This upper housing of a small servo holds the output bearing and two gear pins, and hangs the servo in its tray, in dust and vibration; 50,000 a year. Measured in mm from the centre of its 36 x 15.2 seam with the lower housing, whose rim rises 1.0 inside it (33.8 x 13.0, with eight crush ribs 0.13 proud that centre the two), it takes a 6 x 10 x 2.5 bearing at x = -7.3, 10.1 up, loaded with 45 N sideways; a 1.5 pin at x = 0.65 ending 11.0 up, its gears ending at 9.2; a 1.0 pin at x = 7.7 ending 11.2 up, its gear at 9.5; and four 1.6 screws at (±16, ±5.6) reaching 5.6 up. Wheels up to 12.7 across turn on these axes, the horn needs everything below 13.8, a 7.7 x 13 label is glued on top at x = 6.55, four 4 mm rubber mounts sit at 43.5 x 7.6 on a tray face 3.4 up, and a 1.2 radial pin on the output, 6.5 up and reaching 6.2 out, rests toward -x and must be stopped at 90 degrees each way.

Seats, sockets and mounts in one light piece at this volume call for injection moulding, in PA6-GF30 for stiffness. The shell drafts 0.5 degrees both ways from the mounting ears' underside, where the mould parts. Side walls are 1 mm and the ears 2.1 mm, with 4.2 mm holes open to the tips.

- Bearing: the seat is 9.95 mm for a 0.05 press. Its shoulder is relieved inside 8.9 mm, so it touches only the outer ring. The shaft passes a 6.2 mm hole.
- Pins: sockets of 1.49 and 0.99 mm grip them, with lead-ins because both must enter blind. Their bosses end 0.2 mm above the gears, as end play.
- Stop: two posts begin about 5.2 mm from the output axis, so they catch the last 1.0 mm of the pin's reach.
- Screws: the first 1.5 mm of each hole is clearance; about 3.8 mm of thread then forms in the pilot.

The top ends 13.5 mm up, below the horn.

The part in build123d (millimetres):

```python
"""Top case. Heights count from the servo's base, 17.3 below the seam with the lower housing."""

import math
from collections import namedtuple
from build123d import *

LENGTH, WIDTH, SHOULDER_Z = 36, 15.2, 28.8
CORNER_R, EDGE_R, DRAFT = 0.7, 0.3, 0.5
SLOPE = math.tan(math.radians(DRAFT))
UPPER_SEAM_Z = 17.3
SEAM_BREAK = 0.1
WALL = 1.0
RIB = 0.8
LAP_PLAY = 0.1
LEAD_IN = 0.3
ROOM_R = 0.45
INSIDE_R = 0.25
SCREW_X = 16
SCREW_Y = 5.6
COLUMN_R = 1.7
SCREW_HOLE = 1.8
PILOT_D = 1.3
SCREW_PLACES = [(i * SCREW_X, j * SCREW_Y) for i in (-1, 1) for j in (-1, 1)]
EAR_SPAN, EAR_Z, EAR_T, EAR_R, EAR_EDGE_R = 49.4, 20.7, 2.1, 0.8, 0.15
EAR_HOLE, EAR_PITCH_X, EAR_PITCH_Y, EAR_SLOT, EAR_SLOT_R = 4.2, 43.5, 7.6, 2.3, 1
OUTPUT_X = -7.3
PAD_W, PAD_Z, PAD_END_X, PAD_SLOPE, PAD_DRAFT, PAD_R = 13.9, 30.3, 15, 0.8, 3, 0.5
BOSS_D, BOSS_Z, BOSS_R, SHAFT_HOLE = 12.2, 30.8, 0.35, 6.2
PLINTH_X, PLINTH_L = 6.55, 9.5


class Gear(namedtuple("Gear", "teeth shift backlash", defaults=(0,))):
    """Involute spur teeth."""

    module, pressure = 0.3, 20

    @property
    def pitch_d(self):
        return self.module * self.teeth

    @property
    def tip_d(self):
        return self.pitch_d + 2 * self.module * (1 + self.shift)

    @property
    def root_d(self):
        return self.pitch_d - 2 * self.module * (1.25 - self.shift)

    @property
    def base_d(self):
        return self.pitch_d * math.cos(math.radians(self.pressure))

    def flank(self, d):
        """The point at diameter d on the upper flank of the tooth that stands on +x."""
        pressure, roll = math.radians(self.pressure), math.acos(min(self.base_d / d, 1))
        thickness = self.module * (math.pi / 2 + 2 * self.shift * math.tan(pressure)) - self.backlash
        angle = thickness / self.pitch_d + math.tan(pressure) - pressure - math.tan(roll) + roll
        return Vector(d / 2 * math.cos(angle), d / 2 * math.sin(angle))


SHIFT, BACKLASH = 0.4, 0.03
EARLY_BACKLASH = 0.05  # the three fast meshes run free wherever the moulded pin centres fall
FIRST_WHEEL = Gear(34, -SHIFT, EARLY_BACKLASH)
FIRST_PINION, SECOND_WHEEL = Gear(10, SHIFT), Gear(37, -SHIFT, EARLY_BACKLASH)
SECOND_PINION, THIRD_WHEEL = Gear(10, SHIFT), Gear(37, -SHIFT, EARLY_BACKLASH)
THIRD_PINION, OUTPUT_WHEEL = Gear(12, SHIFT), Gear(41, -SHIFT, BACKLASH)
MIDDLE_X = OUTPUT_X + (OUTPUT_WHEEL.pitch_d + THIRD_PINION.pitch_d) / 2
SECOND_X = MIDDLE_X + (THIRD_WHEEL.pitch_d + SECOND_PINION.pitch_d) / 2
MIDDLE_PIN_D, MIDDLE_PIN_L, SECOND_PIN_D, SECOND_PIN_L = 1.5, 12, 1, 8
IDLER_FLOAT, OUTPUT_FLOAT, PIN_FLOAT = 0.2, 0.1, 0.2  # end play between the two moulded cases
Idler = namedtuple("Idler", "pinion wheel pin length thrust_d seat_d seat_l pilot_d wheel_w")
FIRST = Idler(FIRST_PINION, FIRST_WHEEL, MIDDLE_PIN_D, 2.8, 2.4, 3.5, 0.8, 2.85, 0.8)
SECOND = Idler(SECOND_PINION, SECOND_WHEEL, SECOND_PIN_D, 4.8, 2.4, 3.5, 1.5, 2.85, 1.0)
THIRD = Idler(THIRD_PINION, THIRD_WHEEL, MIDDLE_PIN_D, 6.1, 2.4, 4.1, 1.2, 3.4, 1.2)
OUTPUT_Z = 19.2
SKIRT_H = 1.5
OUTPUT_W = 2.4
HUB_H = 1.7
NECK_H = 2
COLLAR_H = 0.5
STOP_PIN_D = 1.2
WHEEL_TOP = SKIRT_H + OUTPUT_W
HUB_TOP = WHEEL_TOP + HUB_H
NECK_TOP = HUB_TOP + NECK_H
COLLAR_TOP = NECK_TOP + COLLAR_H
Bearing = namedtuple("Bearing", "bore outside width inner_shoulder outer_shoulder")
UPPER = Bearing(6, 10, 2.5, 7, 8.9)
UPPER_PRESS = 0.05
PIN_PRESS = 0.01
UPPER_SEAT_D = UPPER.outside - UPPER_PRESS
UPPER_Z = OUTPUT_Z + COLLAR_TOP + OUTPUT_FLOAT
DECK_T = 1.2
MIDDLE_BOSS_Z = 17.6
MIDDLE_PIN_Z = 16.3
HOOD_Z = 22
SECOND_PIN_Z = 20.5
CEILING_Z, VAULT_Z, VAULT_R, PIN_BOSS_D = 27.7, 29.1, 0.6, 3.6
PILOT_STEP_H, PILOT_H = 1.5, 9.2
POST_L, POST_Y, POST_Z, BEARING_RELIEF = 2.4, 5.15, 23.4, 0.1
ON_BASE = (Align.CENTER, Align.CENTER, Align.MIN)


def level(z):
    return Plane.XY.offset(z)


def rim_at(part, z):
    """The outer edges of the largest level face at that height."""
    return max((f for f in part.faces().filter_by(Plane.XY) if abs(f.center().Z - z) < 1e-4), key=lambda f: f.area).outer_wire().edges()


def drafted(outline, z0, z1):
    """An outline extruded from z0 to z1, which narrows on its way by the mould's draft."""
    solids = []
    for face in outline.faces():
        with BuildPart() as prism:
            extrude(level(z0) * face, z1 - z0, dir=(0, 0, 1))
            draft(prism.faces().filter_by(Plane.XY, reverse=True), Plane((0, 0, z0), z_dir=(0, 0, z1 - z0)), DRAFT)
        solids.append(prism.solid())
    return solids


def case_outline(length=LENGTH, radius=CORNER_R):
    with BuildSketch() as plan:
        RectangleRounded(length, WIDTH, radius)
    return plan.sketch


def room_outline(inset=0.0):
    """The inside of the case at its seams, round the four screw columns."""
    with BuildSketch() as room:
        Rectangle(LENGTH - 2 * (WALL + inset), WIDTH - 2 * (WALL + inset))
        with GridLocations(LENGTH, WIDTH, 2, 2):
            RectangleRounded(LENGTH - 2 * (SCREW_X - COLUMN_R - inset), WIDTH - 2 * (SCREW_Y - COLUMN_R - inset), COLUMN_R + inset, mode=Mode.SUBTRACT)
        if inset < RIB:
            fillet([v for v in room.vertices() if min(LENGTH / 2 - abs(v.X), WIDTH / 2 - abs(v.Y)) < WALL + inset + 1e-3], ROOM_R)
    return room.sketch


def case_room(mouth_z, floor_z):
    """The hollow of a case piece, drafted, and rounded into its floor."""
    with BuildPart() as hollow:
        add(drafted(room_outline(), mouth_z, floor_z))
        fillet(rim_at(hollow, floor_z), INSIDE_R)
    return hollow.part


def half_section(points):
    """Half of a turned piece's section, from (diameter, height) points."""
    with BuildSketch(Plane.XZ) as section:
        with BuildLine():
            Polyline(*[(d / 2, z) for d, z in points], close=True)
        make_face()
    return section.sketch


with BuildPart() as case:
    # Shell, drafted both ways from the underside of the ears
    add(drafted(case_outline(), EAR_Z, SHOULDER_Z))
    add(drafted(case_outline(), EAR_Z, UPPER_SEAM_Z))
    fillet(rim_at(case, SHOULDER_Z), EDGE_R)
    chamfer(rim_at(case, UPPER_SEAM_Z), SEAM_BREAK)

    # Ears, each hole open to the tip
    with BuildPart() as ears:
        add(drafted(case_outline(EAR_SPAN, EAR_R), EAR_Z, EAR_Z + EAR_T))
        with BuildSketch(level(EAR_Z)) as holes:
            with GridLocations(EAR_PITCH_X, EAR_PITCH_Y, 2, 2):
                Circle(EAR_HOLE / 2)
            with GridLocations(EAR_PITCH_X + 2 * EAR_HOLE, EAR_PITCH_Y, 2, 2):
                Rectangle(2 * EAR_HOLE, EAR_SLOT)
            fillet([v for v in holes.vertices() if EAR_PITCH_X / 2 < abs(v.X) < EAR_SPAN / 2], EAR_SLOT_R)
        extrude(amount=EAR_T, mode=Mode.SUBTRACT)
        fillet([e for e in ears.edges() if abs(e.center().X) > EAR_SPAN / 2 - 0.1 and abs(e.center().Z - EAR_Z - EAR_T / 2) < 0.1 and abs(e.center().Y) < WIDTH / 2 - 2 * EAR_R], EDGE_R)
        fillet(rim_at(ears, EAR_Z + EAR_T), EAR_EDGE_R)

    # Raised pad: round about the output, sloping at the far end
    with BuildPart() as pad:
        with BuildSketch(level(SHOULDER_Z)):
            SlotCenterPoint((LENGTH / 2, 0), (OUTPUT_X, 0), PAD_W)
        extrude(amount=PAD_Z - SHOULDER_Z, taper=PAD_DRAFT)
        fillet(rim_at(pad, PAD_Z), PAD_R)
        split(bisect_by=Plane((PAD_END_X, 0, SHOULDER_Z), z_dir=(PAD_Z - SHOULDER_Z, 0, PAD_SLOPE)), keep=Keep.BOTTOM)
        fillet(rim_at(pad, PAD_Z).sort_by(Axis.X)[-1], EDGE_R)

    # Boss over the bearing, and the label's plinth
    with BuildPart() as boss:
        with Locations((OUTPUT_X, 0, PAD_Z)):
            Cylinder(BOSS_D / 2, BOSS_Z - PAD_Z, align=ON_BASE)
        fillet(rim_at(boss, BOSS_Z), BOSS_R)
    with BuildPart() as plinth:
        with BuildSketch(level(SHOULDER_Z)):
            with Locations((PLINTH_X, 0)):
                RectangleRounded(PLINTH_L, PAD_W, PAD_R)
        extrude(amount=BOSS_Z - SHOULDER_Z, taper=PAD_DRAFT)
        fillet(rim_at(plinth, BOSS_Z), BOSS_R)

    # Gear room, and the vault under the pad
    add(case_room(UPPER_SEAM_Z, CEILING_Z), mode=Mode.SUBTRACT)
    with BuildSketch(level(CEILING_Z)) as vault:
        with Locations((OUTPUT_X, 0)):
            Rectangle(PAD_END_X - 2 * WALL - OUTPUT_X, PAD_W - 2 * DECK_T, align=(Align.MIN, Align.CENTER))
            Circle(UPPER.outside / 2 + DECK_T, mode=Mode.SUBTRACT)
        with Locations((MIDDLE_X - PIN_BOSS_D / 2, 0)):
            SlotCenterToCenter(PIN_BOSS_D, PIN_BOSS_D, mode=Mode.SUBTRACT)
        fillet([v for v in vault.vertices() if abs(v.Y) > 1 and abs(v.X - MIDDLE_X) > 0.1], VAULT_R)
    extrude(amount=VAULT_Z - CEILING_Z, mode=Mode.SUBTRACT)

    # Bosses and sockets for the gear pins
    for x, gears_z, pin, pin_z in ((MIDDLE_X, MIDDLE_BOSS_Z + FIRST.length + THIRD.length, MIDDLE_PIN_D, MIDDLE_PIN_Z + MIDDLE_PIN_L),
                                   (SECOND_X, HOOD_Z + SECOND.length, SECOND_PIN_D, SECOND_PIN_Z + SECOND_PIN_L)):
        z = gears_z + IDLER_FLOAT
        with Locations((x, 0, z)):
            Cylinder(PIN_BOSS_D / 2 - LAP_PLAY, VAULT_Z - z, align=ON_BASE)
            Cylinder((pin - PIN_PRESS) / 2, pin_z + PIN_FLOAT - z, align=ON_BASE, mode=Mode.SUBTRACT)
            Cone((pin + LEAD_IN) / 2, (pin - PIN_PRESS) / 2, LEAD_IN, align=ON_BASE, mode=Mode.SUBTRACT)

    # Two posts stop the output's pin at 90 degrees each way
    with BuildSketch(mode=Mode.PRIVATE) as posts:
        with Locations(*[(OUTPUT_X + (STOP_PIN_D + POST_L) / 2, side * (POST_Y + WALL)) for side in (-1, 1)]):
            Rectangle(POST_L, 2 * WALL)
    add(drafted(posts.sketch, CEILING_Z, POST_Z))

    # Seat of the upper bearing; its shoulder touches the outer ring only
    seat_top = UPPER_Z + UPPER.width
    with Locations((OUTPUT_X, 0, CEILING_Z)):
        Cylinder(UPPER_SEAT_D / 2, seat_top - CEILING_Z, align=ON_BASE, mode=Mode.SUBTRACT)
        Cone(UPPER.outside / 2 + LEAD_IN / 3, UPPER_SEAT_D / 2, LEAD_IN, align=ON_BASE, mode=Mode.SUBTRACT)
        Cylinder(UPPER.outer_shoulder / 2, seat_top + BEARING_RELIEF - CEILING_Z, align=ON_BASE, mode=Mode.SUBTRACT)
        Cylinder(SHAFT_HOLE / 2, BOSS_Z - CEILING_Z, align=ON_BASE, mode=Mode.SUBTRACT)

    # Stepped pilot holes of the case screws
    with BuildPart(mode=Mode.PRIVATE) as pilot:
        mouth = PILOT_D + PILOT_H * SLOPE
        revolve(half_section([(0, 0), (SCREW_HOLE, 0), (SCREW_HOLE - 2 * PILOT_STEP_H * SLOPE, PILOT_STEP_H), (mouth, PILOT_STEP_H + LEAD_IN),
                              (mouth - 2 * PILOT_H * SLOPE, PILOT_H), (0, PILOT_H)]), Axis.Z)
    with Locations(*[(x, y, UPPER_SEAM_Z) for x, y in SCREW_PLACES]):
        add(pilot.part, mode=Mode.SUBTRACT)

result = case.part
```
